The deck closes the top of a small tracked robot's hull, 140 mm wide outside, and carries the robot's arm, electronics and battery; 2,000 a year. With x rearward from the middle wheel and y from the centreline (mm), it rests on two side ledges with M3 threads at x = −7 and 121, y = ±59, and carries the arm's foot, with threads above it at (−10, ±7) and (14, ±18), which tips forward with up to 1.5 N m, a controller 8 above it with holes at x = 25 and 79, y = −26.5 and 28.5, and two small sensor boards on M3 screws at x = 15 and 31, y = ±59. A 68 × 37 × 19 battery is strapped across its underside on a foam pad, centred at x = 87; lead bundles up to 10 thick come up near (−5, ±25), and wire pairs near x = 60, y = ±34.

Everything stands on or hangs from one level, so the deck stays a flat plate, 151 × 136 mm, laser cut from 2 mm 5052-H32 and anodised. It needs no bends, as the ledges support its long edges.

The arm decides the thickness. Near x = −8.5, holes and slots leave about 86 mm of the width. If all of the 1.5 N m crosses there, the stress is 1500 / (86 × 2² / 6) = 26 MPa.

The controller's four holes are 4.2 mm, for standoffs pressed in flush from below. Two of them lie right over the battery's pad, where a screw head would press into it.

A long slot behind the battery and two short ones before it pass the straps. The 14 mm holes at the front take rubber grommets with a 10 mm bore, and 4.5 mm slots at x = 60 take sleeved wire pairs. The sensor boards' screws pass through 3.2 mm slots along the edges.

CAD program (FreeCAD, mm):

```python
"""Upper deck."""

import FreeCAD as App
import Part
from FreeCAD import Vector

CLEAR_M3 = 3.4
SLOT = 3.2
CLINCH_HOLE = 4.2
DECK_T = 2
DECK_FRONT = -18
DECK_REAR = 133
DECK_HALF = 68
DECK_SCREWS_X, DECK_SCREW_Y = (-7, 121), 59
BASE_SCREWS = ((-10, 7), (14, 18))
GROMMET_X = -5
GROMMET_Y = 25
GROMMET_HOLE = 14
LEAD_SLOT_WIDE, MOTOR_SLOT_X, BATTERY_SLOT_X = 4.5, 60, 108
CONTROLLER_AT = (49.5, 1)
CONTROLLER_HOLES = [(x, y) for x in (-24.5, 29.5) for y in (-27.5, 27.5)]
BATTERY = (68, 37, 19)
BATTERY_X = BATTERY_SLOT_X - (LEAD_SLOT_WIDE + BATTERY[1]) / 2
BATTERY_TIES_Y = (-13, 21)
STRAP_WIDE = 3.6


def slot(a, b, wide):
    a, b = Vector(*a, 0), Vector(*b, 0)
    along = (b - a).normalize() * (wide / 2)
    side = Vector(-along.y, along.x, 0)
    wire = Part.Wire([
        Part.Arc(b - side, b + along, b + side).toShape(),
        Part.LineSegment(b + side, a + side).toShape(),
        Part.Arc(a + side, a - along, a - side).toShape(),
        Part.LineSegment(a - side, b - side).toShape(),
    ])
    return Part.Face(wire).extrude(Vector(0, 0, DECK_T))


def disc(d, at=(0, 0)):
    return Part.makeCylinder(d / 2, DECK_T, Vector(*at, 0))


deck = Part.makeBox(DECK_REAR - DECK_FRONT, 2 * DECK_HALF, DECK_T, Vector(DECK_FRONT, -DECK_HALF, 0))
deck = deck.makeFillet(3, [e for e in deck.Edges if e.BoundBox.ZLength > DECK_T / 2])

holes = []
for way in (-1, 1):
    holes += [disc(CLEAR_M3, (x, y * way)) for x, y in (*((x, DECK_SCREW_Y) for x in DECK_SCREWS_X), *BASE_SCREWS)]
    holes += [slot((a, y * way), (b, y * way), SLOT) for a, b, y in ((4, 51, DECK_SCREW_Y), (64, 108, DECK_SCREW_Y), (72, 89, 51), (68, 81, 35.5), (89, 99, 35.5))]
    holes += [slot((x, a * way), (x, b * way), wide) for x, a, b, wide in ((MOTOR_SLOT_X, 27, 40, LEAD_SLOT_WIDE), (-9, 43, 49, 4), (4, 43, 49, 5))]
    holes.append(disc(GROMMET_HOLE, (GROMMET_X, GROMMET_Y * way)))
holes.append(slot((BATTERY_SLOT_X, -41), (BATTERY_SLOT_X, 41), LEAD_SLOT_WIDE))
front = 2 * BATTERY_X - BATTERY_SLOT_X
holes += [slot((front, y - STRAP_WIDE / 2), (front, y + STRAP_WIDE / 2), LEAD_SLOT_WIDE) for y in BATTERY_TIES_Y]  # for the battery's ties, under the controller
holes += [disc(CLINCH_HOLE, (CONTROLLER_AT[0] + x, CONTROLLER_AT[1] + y)) for x, y in CONTROLLER_HOLES]

result = deck.cut(holes)
Part.show(result)
```
